- Carries and covers a small cutter on a mower's right side, for grass along walls.
- Datum: cutter axis, at the motor's lower face; x forward, y left, z up.
- Motor: 36 × 47 mm, shaft down, pilot 16 mm, three M3 holes on a 26 mm circle. A separate cap covers its top and sits at z 39.5, with screws at (−20, 29) and (12, 29).
- Blades: radius 52 mm, at z −22.
- Chassis: pillar ends at z 39.5 for 4.2 mm screws, at (34, 15), (−42, 27), (34, 45.5) and (−42, 45.5).
- Mower's shell: one of its screws sits above the housing at (−10, 30) and is driven from below, through a 10 mm hole.
- A guard closes it below z −19.5; its hollow posts end at z 15, at (85, −40), (−93, −40), (45.5, 44) and (−56, 44), for 3.5 mm screws.
- Front wheel: radius 105 mm, axle at x 165, z 33, from y 30 to −16.
- Stay within y −66 and 58.
- 50 N inward on the outer wall must not bring it to the blades.
- Sun, wet grass; 30,000 a year.

All chassis screws lie on one side of the cutter, so the housing is a bracket loaded at its free edge. Glass-filled polypropylene gives stiffness without swelling, and depth does the rest.

The shell has 2.8 mm walls. A rib about 44 mm deep runs across it beside each pair of screws and carries the outer wall. The motor's well hangs between the two, tied by shallower ribs. The outer wall's inside starts about 6 mm from the blades' circle, as room for bending.

Behind the tyre the wall leans forward toward its foot, because the round tyre leaves more space there. A narrow nose runs on forward outside the wheel.

On the inner side the wall would stand only about 1 mm from the blades' path, so it is cut open there; clippings leave that way too.

Four posts take the guard's screws. Six shallow grooves line the outer face. They need one slide; the rest draws straight down.

The model, in CadQuery:

```python
"""Edge housing. Its blades are fixed at a height of 50 mm, just over the guard: it trims the border, and the next lane overlaps that strip.
The origin lies on the lawn under the middle of the front axle; the brief's datum is at (-165, -178, 72)."""

import math
import cadquery as cq

WALL, THIN, DRAFT = 2.8, 2.2, 1.0
PILOT_D = 3.3
CLEAR_D = 4.6
SMALL_CLEAR_D = 3.3
ACCESS_D = 10
SHELL_POSTS = [(104, 130, 160), (-175, 148, 198), (-333, 119, 202)]
DECK_LINE_Z = 111.5  # top of the housing, where the chassis pillars end
EDGE_PLAN = [(-277, -238, 14), (-57, -238, 12), (-37, -197, 5), (-109.5, -197, 5), (-109.5, -123, 5), (-232, -123, 5), (-232, -184, 16), (-314, -197, 2)]
EDGE_FOOT = [(x + 6.5 * (k in (3, 4)), y, r) for k, (x, y, r) in enumerate(EDGE_PLAN)]  # the wall behind the tyre leans away from the blades
EDGE_Z = (47, 54, 100)
EDGE_GROOVES = [81 + 3.4 * k for k in range(6)]
EDGE_BEAD = [(-306, -198.5), (-274.5, -231), (-273, -229.5), (-304.5, -197.5)]  # along the rear edge of its top
EDGE_X = -165
EDGE_Y = -178
EDGE_SCREWS = [(-131, -163), (-207, -151), (-131, -132.5), (-207, -132.5)]  # outer row, inner row
EDGE_RIB_X, EDGE_RIB_Z, EDGE_OPENING_Z = (-138.5, -199.5), 65, 92
GUARD_SEAT_Z, GUARD_POST_Z, GUARD_SCREWS = 52.5, 87, [(-80, -218), (-258, -218), (-119.5, -134), (-221, -134)]
EDGE_CAP_SCREWS = [(-185, -149), (-153, -149)]
EDGE_MOTOR_Z = 72
EDGE_MOTOR_D = 36
EDGE_MOTOR_PCD = 26


def slope(degrees):
    return math.tan(math.radians(degrees))


def both_sides(half):
    """Points of the left side, then their mirror images in reverse: an outline runs on anticlockwise."""
    return [*half, *[(p[0], -p[1], *p[2:]) for p in half[::-1] if p[1]]]


def rect(x0, x1, y0, y1, r=0):
    return [(x0, y0, r), (x1, y0, r), (x1, y1, r), (x0, y1, r)]


TOWERS = both_sides(SHELL_POSTS[1:])


def plan(corners, z=0, inset=0):
    """A closed outline through anticlockwise corners (x, y, radius), set in by inset."""
    points, bends = [cq.Vector(c[0], c[1], 0) for c in corners], []
    for k, corner in enumerate(corners):
        a, b = (points[k] - points[k - 1]).normalized(), (points[(k + 1) % len(points)] - points[k]).normalized()
        turn, left = math.atan2(a.cross(b).z, a.dot(b)), cq.Vector(-a.y - b.y, a.x + b.x, 0).normalized()
        way, tip = math.copysign(1, turn), points[k] + left * (inset / math.cos(turn / 2))
        r = max(corner[2] - way * inset, 0.4) if corner[2:] and corner[2] else 0
        reach = r * abs(math.tan(turn / 2))
        bends.append((tip - a * reach, tip + left * (way * r * (1 / math.cos(turn / 2) - 1)), tip + b * reach, r))
    outline = cq.Workplane("XY", origin=(0, 0, z)).moveTo(bends[0][0].x, bends[0][0].y)
    for (start, middle, end, r), after in zip(bends, bends[1:] + bends[:1]):
        if r:
            outline = outline.threePointArc((middle.x, middle.y), (end.x, end.y))
        outline = outline.lineTo(after[0].x, after[0].y)
    return outline.close()


def ruled(*outlines):
    return cq.Solid.makeLoft([o.val() for o in outlines], True)


def taper(corners, root, tip, inset=0, draft=DRAFT):
    """A drafted extrusion that narrows from its root to its tip."""
    return ruled(plan(corners, root, inset), plan(corners, tip, inset + abs(tip - root) * slope(draft)))


def flared(corners, root, tip, inset=0, draft=0.5):
    """A drafted extrusion that has the outline's size at its tip."""
    return taper(corners, root, tip, inset - abs(tip - root) * slope(draft), draft)


def post(x, y, root, tip, d, draft=DRAFT):
    """A round boss or core pin along Z that measures d at its tip."""
    length = abs(tip - root)
    return cq.Solid.makeCone(d / 2 + length * slope(draft), d / 2, length, cq.Vector(x, y, root), cq.Vector(0, 0, math.copysign(1, tip - root)))


def cored(x, y, mouth, floor, d=PILOT_D):
    """A blind hole with draft that measures d a screw's grip in from its mouth."""
    return post(x, y, mouth, floor, d - 2 * max(abs(floor - mouth) - 5, 0) * slope(0.6), 0.6)


def holes(points, z0, z1, d):
    return cq.Workplane("XY", origin=(0, 0, z0)).pushPoints(points).circle(d / 2).extrude(z1 - z0)


def group(*solids):
    return cq.Workplane("XY").newObject(solids)


def edge_body(wall=0):
    shoulder = EDGE_Z[2]
    return ruled(plan(EDGE_FOOT, GUARD_SEAT_Z - wall, wall - 0.9), plan(EDGE_PLAN, shoulder - wall * 0.2, wall), plan(EDGE_PLAN, DECK_LINE_Z - wall, wall + 3.2 - wall * 0.3))


def edge_well(wall=0):
    return post(EDGE_X, EDGE_Y, DECK_LINE_Z + (0.5 if not wall else -1), EDGE_MOTOR_Z - wall, EDGE_MOTOR_D + 0.6 + 2 * wall)


def edge_grooves():
    bars = cq.Workplane("XY").pushPoints([(-167.5, -239.5, z) for z in EDGE_GROOVES]).box(235, 21, 1.6)
    return bars.cut(plan(EDGE_PLAN, 0, 0.9).extrude(130))


def edge_opening():
    return taper(rect(-225, -112.5, -130, -110), 40, EDGE_OPENING_Z, 0, 3)


roof, (front, rear) = DECK_LINE_Z - 1, EDGE_RIB_X
housing = (
    cq.Workplane(obj=edge_body())
    .cut(group(edge_body(WALL)))
    .cut(edge_grooves())
    .union(group(taper(EDGE_BEAD, DECK_LINE_Z - 0.5, DECK_LINE_Z + 2, 0, 8)))
    .cut(group(edge_opening()))  # on the inner side, toward the mower's middle
)

# a deep rib beside each pair of screws carries the outer wall, and the motor's well hangs between the two
ribs = [
    *[flared(rect(x - 0.6, x + 0.6, -250, -128), roof, EDGE_RIB_Z, 0, 0.55) for x in EDGE_RIB_X],
    flared(rect(rear, front, EDGE_Y - 0.6, EDGE_Y + 0.6), roof, EDGE_MOTOR_Z, 0, 0.55),
    flared(rect(EDGE_X - 0.6, EDGE_X + 0.6, -250, EDGE_Y), roof, EDGE_MOTOR_Z, 0, 0.55),
    *[taper(rect(x - 1, x + 1, -129, -120), roof, EDGE_OPENING_Z, 0, 0.55) for x in EDGE_RIB_X],
]
rib_limit = edge_body(WALL / 2)
housing = housing.union(
    group(
        edge_well(THIN),
        *[rib.intersect(rib_limit) for rib in ribs],
        *[post(x, y, roof, GUARD_POST_Z, 6.6, 0.6) for x, y in GUARD_SCREWS],
    )
)

motor_screws = cq.Workplane("XY", origin=(EDGE_X, EDGE_Y, 60)).polarArray(EDGE_MOTOR_PCD / 2, 90, 360, 3).circle(3.4 / 2).extrude(15)
housing = (
    housing.cut(group(edge_well()))
    .cut(holes([(EDGE_X, EDGE_Y)], 60, 75, 16.2))
    .cut(motor_screws)
    .cut(holes(EDGE_SCREWS, 105, 113, CLEAR_D))
    .cut(holes(EDGE_CAP_SCREWS, 105, 113, SMALL_CLEAR_D))
    .cut(holes([TOWERS[-1][:2]], 105, 113, ACCESS_D))
    .cut(group(*[cored(x, y, GUARD_POST_Z, DECK_LINE_Z - WALL, 2.9) for x, y in GUARD_SCREWS]))
)

result = housing
```
